Job: the propeller for the two rotors of a 120 mm racing quadcopter that turn anticlockwise, seen from above. It should give about 1.2 N of thrust at 27,000 rpm on 10 mN m, and bear 1.8 N.

It sits on a flat motor cap. A 1.5 mm shaft stands 3.8 mm out of the cap and sets the centre. Round it are four M2 threads on a 5 mm circle, 2.6 mm deep; M2 x 8 cap screws in two opposite ones hold the propeller down. Nothing may reach further than 34 mm from the shaft, where a screw head of the frame begins. Pilots break propellers often and change them at the field, so it must be cheap and tough. Volume is 12,000 a year of this hand.

Blades that hit the ground and still have to be cheap point to injection-moulded polycarbonate. I make the propeller 63.5 mm across, which leaves about 2 mm to the nearest screw head, and use four blades to get more area inside that circle.

Blade angle falls from 27° at the root to 21° at the tip. It is about 1.2 mm thick at the hub, 1 mm over most of the span so that the mould fills, and 0.3 mm at the tip. At 27,000 rpm a 0.21 g blade pulls 31 N on 5.5 mm² at its root, 6 MPa; bending under 1.8 N of thrust adds about 8, against the material's 60.

The hub is 6 mm high, so an 8 mm screw enters the cap by 2 mm and does not bottom. Its four lobes surround four screw holes, and any opposite pair will do. The bore is cored at 1.55 mm to centre on the shaft. Hub walls draft 1° both ways from blade height.

The model, in build123d:

```python
"""Propeller CCW."""

import math
from build123d import *

M2_CLEAR = 2.2
PROP_D, BLADES = 63.5, 4
HUB_H, LOBE_D, HUB_DRAFT, LOBE_BLEND_R, ROOT_BLEND_R = 6, 5, 1, 1, 0.5
PROP_SCREW_PITCH = 5
PROP_BORE = 1.55  # cored; it centres the propeller on the shaft
BLADE_Z, CAMBER, TRAILING_EDGE = 3.3, 0.025, 0.25
AEROFOIL = [(-0.9, 0.6), (-0.7, 0.93), (0, 1), (0.55, 1), (0.83, 0.88), (0.96, 0.52)]  # place along the chord, and share of the full thickness
BLADE = [(3, -2, 2.1, 27, 1.3), (6, -2.4, 2.5, 27, 1.1), (10, -3.1, 3.2, 26, 1), (14, -3.5, 3.8, 25, 1), (18, -3.8, 4.1, 25, 1), (22, -3.7, 4, 24, 1), (26, -3.3, 3.8, 23, 1),
         (28.5, -2.9, 3.6, 22, 1), (30, -2.5, 2.9, 21, 1), (31, -2.2, 1.5, 21, 0.8), (31.5, -2.1, -0.2, 21, 0.5), (PROP_D / 2 - 0.05, -2, -1.5, 21, 0.3)]
HUB_PARTING = BLADE_Z


def blade_point(row, across, lift=0):
    """A point on a blade's camber line; across runs from the trailing edge at -1 to the leading edge at 1."""
    radius, trailing, leading, angle, _ = row
    y = (leading + trailing + across * (leading - trailing)) / 2
    return radius, y, BLADE_Z + y * math.tan(math.radians(angle)) - CAMBER * y**2 + lift


def blade_section(row):
    """One curve from the trailing edge over the back, round the nose and home along the face."""
    height = row[-1] / math.cos(math.radians(row[-2]))
    half = [(-1, TRAILING_EDGE / 2), *((across, TRAILING_EDGE / 2 + share * (height - TRAILING_EDGE) / 2) for across, share in AEROFOIL)]
    outline = [*half, (1, 0), *((across, -lift) for across, lift in reversed(half))]
    turns = [math.copysign(math.acos(0.9 * across + 0.1), -lift) for across, lift in outline]
    with BuildLine() as section:
        add(Edge.make_spline([Vector(blade_point(row, *point)) for point in outline], parameters=turns))
        Line(blade_point(row, *outline[-1]), blade_point(row, *outline[0]))
    return Face(Wire(section.edges()))


with BuildPart() as blade:
    loft([blade_section(row) for row in BLADE])
with BuildPart() as propeller:
    with BuildSketch(Plane.XY.offset(HUB_PARTING)) as hub:
        Circle(PROP_SCREW_PITCH / 2)
        with PolarLocations(PROP_SCREW_PITCH / 2, BLADES):
            Circle(LOBE_D / 2)
        fillet([v for v in hub.vertices() if abs(v.X * v.Y) > 1], LOBE_BLEND_R)
    extrude(amount=HUB_H - HUB_PARTING, taper=HUB_DRAFT)
    extrude(hub.sketch, amount=-HUB_PARTING, taper=HUB_DRAFT)
    fillet(propeller.edges().group_by(Axis.Z)[-1], 0.4)
    with PolarLocations(0, BLADES):
        add(blade.part)
    roots = [e for e in propeller.edges().filter_by(GeomType.BSPLINE) if 1 < e.center().Z < HUB_H - 1 and LOBE_D - 1 < math.hypot(e.center().X, e.center().Y) < LOBE_D + 1]
    fillet(roots, ROOT_BLEND_R)
    Hole(PROP_BORE / 2)
    with PolarLocations(PROP_SCREW_PITCH / 2, BLADES):
        Hole(M2_CLEAR / 2)

result = propeller.part
```
